This leg carries a 40 g walking toy alone during half of each stride. From the middle of its sole (X back, Y up, Z outward from the inner face, mm), a cam of 7.6 turns at (4.23, 39.2) on a 1.35 throw, with 2.2 between the motor case and its 9.2 flange. A fixed 3.0 peg, 20 above the cam shaft, guides the top. A shaft end of 1.5 stands 0.4 into the leg's plane at (0, 31.5), moving to Y 28.8 and 2 either way. Y 17.8 to 21.6 passes through a hip slot 3.4 wide. A hollow ABS foot, walls 1.05, joins from outside near Z 2; its tiers are 31, 19 and 11.8 long, up to Y 5, 7.6 and 14.4. The toy's weight acts at Z −5.6; the opposite leg's face is at Z −11.2, and anything reaching inward from it passes 2.7 higher or lower. A child may pull the foot with 70 N; 200,000 a year.

With the weight 5.6 mm inboard of the leg, the sole alone can't hold the toy up. Two rods, 2 mm thick, reach 8.9 mm inward near toe and heel, 3.3 mm past the weight. They clear what passes 2.7 mm above or below.

I mould the leg flat in ABS, which bonds to the foot, and include the foot's inner wall. A tongue locates the foot, and the joint leans 3° so that the foot's mould shuts cleanly.

The 4 mm blade has a 7.8 mm eye and a slot 3.2 wide, 0.3 mm longer at each end than the peg's travel needs. Between them and the foot it bends back round the shaft end. The foot lies outside the blade, so a straight 70 N pull at the foot's middle acts 6.7 mm from the middle of the 6 by 4 mm shank and puts about 32 MPa on it, where ABS yields near 40. A 2 mm shank would suit the cam and the hip slot as they are, but bear about 140 MPa. At the bend the same pull also acts about 6 mm off the section's middle in the blade's plane, so a 1.2 mm pad thickens it: about 32 MPa in all instead of 50.

The 4 mm leg needs room. I ask the designers of its neighbours to move the foot's joint, the cam's flange, the cam shaft's end, the rear shell's rib 0.6 mm outside that flange, the peg's end and the hip slot's outer edge each 2 mm further out. That leaves 4.2 mm between motor case and flange, and a slot 5.4 wide. The right leg runs on the same kind of cam and needs the same. The pull then acts 2.1 mm outside the motor case instead of 1.1 and bends the cam shaft about twice as much, which that shaft's designer must check. At up to 5.2 mm the ABS also cools slowly and may sink, which the first mouldings must show. A sideways pull bends the blade more and needs a test. The inner face has a shallow round mark.

CAD program (build123d, mm):

```python
"""Left leg. Blade and inner wall of the foot, lying flat: X to the back, Y up, Z outward from its inner face."""

import functools
import math
from build123d import *

wall = 1.05
draft = 1
shut_draft = 3  # faces along which the mould's halves shut on each other
torso_d = 31
hip_z0 = 20.5
least_round = 0.4
rib_draft = 0.5
leg_t = 4  # a pull on the foot acts well outside the blade and bends it
leg_w = 6
leg_edge = 0.4
knee_z, calf = 23, ((3, 21.5), (6.8, 24), (10.6, 30))  # the blade turns back toward its cam
throat_at, throat_r = (4.6, 30.4), 3  # where it passes round the winding shaft
mark_d, mark_z, mark_depth = 4.4, 16.8, 0.15
tiers = ((17.4, 31, 5, 4.2), (13.1, 19, 7.6, 1.6), (10.3, 11.8, 14.4, 2))  # width, length, height, edge radius
tier_corner = 0.3  # a tier's corners are so much rounder than its edges
tongue_t, tongue_h, tongue_play = 0.9, 1.4, 0.1  # locates the foot on the leg
rod_d, rod_l, rod_y, rod_tip = 2, 8.9, 13.4, 0.4
rod_z = rod_d / 2 + 0.02
lift = 2.7
throw = lift / 2
cam_d = 7.6
cam_play = 0.2
flange_d = 9.2
eye_d = 11.6
leg_pad, crown_w = 1.2, 7  # the pad thickens the knee; the crown holds the slot
guide_d, guide_rise, guide_play, guide_overrun = 3, 20, 0.2, 0.2  # a peg on each half of the motor case
shaft_z = 31.5
module = 0.4
drive_teeth = 40
output_teeth = (10, 36)
output_angle = 65
clearance = 0.4


def polar(r, angle, about=(0, 0)):
    return (about[0] + r * math.cos(math.radians(angle)), about[1] + r * math.sin(math.radians(angle)))


def slope(angle):
    return math.tan(math.radians(angle))


output_at = polar(module * (drive_teeth + output_teeth[0]) / 2, output_angle)
eye_at = (output_at[0], shaft_z + output_at[1] - throw)  # on the leg, from the middle of its sole
on_bottom = (Align.CENTER, Align.CENTER, Align.MIN)


@functools.cache
def foot_form(inset=0):
    """The three tiers, solid, both ways from the leg's inner face at x = 0."""
    with BuildPart() as form:
        for w, length, h, edge in tiers:
            with BuildPart() as tier:
                with BuildSketch():
                    RectangleRounded(2 * (w - inset), length - 2 * inset, max(edge - inset, least_round) + tier_corner)
                extrude(amount=h - inset, taper=draft)
                fillet(tier.faces().sort_by(Axis.Z)[-1].edges(), max(edge - inset, least_round))
    return form.part


def foot_section(inset):
    """The foot's stepped outline, laid on the XY plane."""
    return Plane.YZ.to_local_coords(section(foot_form(inset), Plane.YZ, mode=Mode.PRIVATE))


def foot_seam():
    """The leaning plane in which the foot is bonded to the leg."""
    return Plane((leg_t, 0, tiers[-1][2]), x_dir=(0, 1, 0), z_dir=(1, 0, -slope(shut_draft)))


slot_at = (eye_at[0], eye_at[1] + guide_rise)


def leg_outline():
    """The blade, its knee, the eye, and the arm that tapers up to the guide slot."""
    crown_at = (slot_at[0], slot_at[1] + throw)
    taper = math.degrees(math.asin((eye_d - crown_w) / 2 / (guide_rise + throw)))
    with BuildSketch() as outline:
        Polygon((-leg_w / 2, tiers[1][2]), (leg_w / 2, tiers[1][2]), *calf, polar(eye_d / 2, taper, eye_at), polar(eye_d / 2, -135, eye_at),
                throat_at, (-leg_w / 2, knee_z), align=None)
        Polygon(polar(eye_d / 2, taper, eye_at), polar(crown_w / 2, taper, crown_at), polar(crown_w / 2, 180 - taper, crown_at),
                polar(eye_d / 2, 180 - taper, eye_at), align=None)
        for at, d in ((eye_at, eye_d), (crown_at, crown_w)):
            with Locations(at):
                Circle(d / 2)
        fillet(outline.vertices().sort_by_distance((*throat_at, 0))[0], throat_r)
    return outline.sketch


def leg_holes(wider=0):
    """The eye for the cam and the slot for the guide peg."""
    with BuildSketch() as holes:
        with Locations(eye_at):
            Circle((cam_d + cam_play + wider) / 2)
        with Locations(slot_at):
            SlotCenterToCenter(lift + 2 * guide_overrun, guide_d + guide_play + wider, rotation=90)
    return holes.sketch


wall_outline, tongue = foot_section(0), foot_section(wall + tongue_play) - foot_section(wall + tongue_play + tongue_t)
with BuildPart() as leg:
    with BuildSketch():
        add(wall_outline)
        add(leg_outline())
    extrude(amount=leg_t)
    fillet(leg.faces().sort_by(Axis.Z)[0].edges(), leg_edge)
    split(bisect_by=Plane(Plane.YZ.location.inverse() * foot_seam().location), keep=Keep.BOTTOM)
    with BuildSketch(Plane.XY.offset(leg_t)):  # the pad, from the hip's floor to under the cam's flange
        add(leg_outline())
        Rectangle(torso_d, 2 * (eye_at[1] - flange_d / 2 - clearance), mode=Mode.INTERSECT)
        Rectangle(torso_d, 2 * (hip_z0 + wall + 2 * clearance), mode=Mode.SUBTRACT)
    extrude(amount=leg_pad)
    extrude(leg_holes(), amount=leg_t, mode=Mode.SUBTRACT)
    with Locations((0, mark_z)):
        Cylinder(mark_d / 2, mark_depth, align=on_bottom, mode=Mode.SUBTRACT)
    with BuildSketch(Plane.XY.offset(leg_t / 2)):
        add(tongue)
        with Locations((0, 0)):
            Rectangle(tiers[0][1], 2 * least_round, mode=Mode.SUBTRACT)
    extrude(amount=leg_t / 2 + tongue_h)
    with BuildPart(mode=Mode.PRIVATE) as rod:
        with BuildSketch(Plane.XY.offset(leg_t / 2)):
            Circle(rod_d / 2)
        extrude(amount=-rod_l - leg_t / 2, taper=rib_draft)
        fillet(rod.edges().sort_by(Axis.Z)[0], rod_tip)
    with Locations((rod_y, rod_z), (-rod_y, rod_z)):
        add(rod.part)

result = leg.part
```
